Two cords must be tied to the middle of a thin steel strip that snaps to and fro. This piece holds them, and works with a cap on the strip's other face. Datum: the strip's middle.
- The strip is 20 mm wide and 0.15 mm thick, may not be drilled, and must not slide out sideways.
- A rubber liner, 18.5 x 4 x 0.5 mm, lies on each face, to be squeezed to 0.425 mm. Together they press with about 90 N.
- The cap is 28 x 4 mm. Its M1.6 screws, at ±12.2 mm across the strip, reach 2.25 mm into this piece.
- Both cords are 0.5 mm thick, pull away from the strip with up to 80 N together, leaning about 12 degrees toward a plate, and must not chafe.
- That plate lies 24.5 mm from the datum, across the strip.
- Low mass matters; five a year.

The post is milled from 303 stainless flat bar, which cuts and taps cleanly.

Its foot is 28 x 4 x 1.5 mm, with a land 1 mm high at each end. That height is two squeezed liners and the strip: 0.425 + 0.15 + 0.425. The lands stand 20.4 mm apart and keep the strip from sliding out. 

With the foot's ends held by the cap, 80 N x 22.4 mm (midway between lands' gap and screws' pitch) / 8 is 224 N mm. The liners add about 100. Over 4 x 1.5² / 6 = 1.5 mm³ that is 216 MPa, against a yield of about 240, so the foot can't be thinner.

The neck is only 2 mm square, to save mass, and sees about 67 MPa: 80 / 4 from the pull and 17 x 3.7 / 1.33 from its lean. Its corners are R0.8 on the two sides that the lean bends; on the other two it meets the foot in a sharp corner. The 1.4 mm eye takes both cords, and is countersunk on both sides and tumbled smooth.

CAD program (CadQuery, mm):

```python
"""Line post."""

import cadquery as cq

STRIP_W = 20
NECK_W, POST_HEAD, POST_DROP, POST_EYE, EYE_BREAK = 2, (5, 3.4), 5.2, 1.4, 0.3
POST_L, POST_W, POST_T, POST_R, POST_PITCH = 28, 4, 1.5, 0.8, 24.4
POST_SEAT, POST_GAP = STRIP_W + 0.4, 1
CAP_SCREW_D = 1.6
CAP_SCREWS = [side * POST_PITCH / 2 for side in (-1, 1)]


def post_blank():
    """X across the strip and Y toward the cap, from the liner's seat, 0.5 mm from the strip's middle: the foot with a land at each end, the neck and the head."""
    return (
        cq.Workplane("XY", origin=(0, 0, -POST_W / 2))
        .polyline([
            (-POST_L / 2, -POST_T),
            (POST_L / 2, -POST_T),
            (POST_L / 2, POST_GAP),
            (POST_SEAT / 2, POST_GAP),
            (POST_SEAT / 2, 0),
            (-POST_SEAT / 2, 0),
            (-POST_SEAT / 2, POST_GAP),
            (-POST_L / 2, POST_GAP),
        ])
        .close()
        .extrude(POST_W)
        .pushPoints([(0, -POST_DROP / 2)])
        .rect(NECK_W, POST_DROP)
        .extrude(POST_W)
        .pushPoints([(0, -POST_DROP)])
        .slot2D(*POST_HEAD)
        .extrude(POST_W)
        .edges("|Z")
        .filter(lambda e: abs(e.Center().y) < 0.01 or abs(abs(e.Center().x) - NECK_W / 2) < 0.01)
        .fillet(POST_R)
    )


neck_sides = (
    cq.Workplane("XY")
    .pushPoints([(0, -POST_T - POST_DROP, side * (POST_W + NECK_W) / 2) for side in (-1, 1)])
    .box(POST_L, 2 * POST_DROP, POST_W)
)

post = (
    post_blank()
    .cut(neck_sides)
    .copyWorkplane(cq.Workplane("XY", origin=(0, 0, NECK_W / 2)))
    .pushPoints([(0, -POST_DROP)])
    .hole(POST_EYE, NECK_W)
    .edges("%CIRCLE")
    .edges(cq.selectors.RadiusNthSelector(0))
    .chamfer(EYE_BREAK)
    .copyWorkplane(cq.Workplane("ZX", origin=(0, POST_GAP, 0)))
    .pushPoints([(0, x) for x in CAP_SCREWS])
    .hole(CAP_SCREW_D, POST_GAP + POST_T)
)

result = post
```
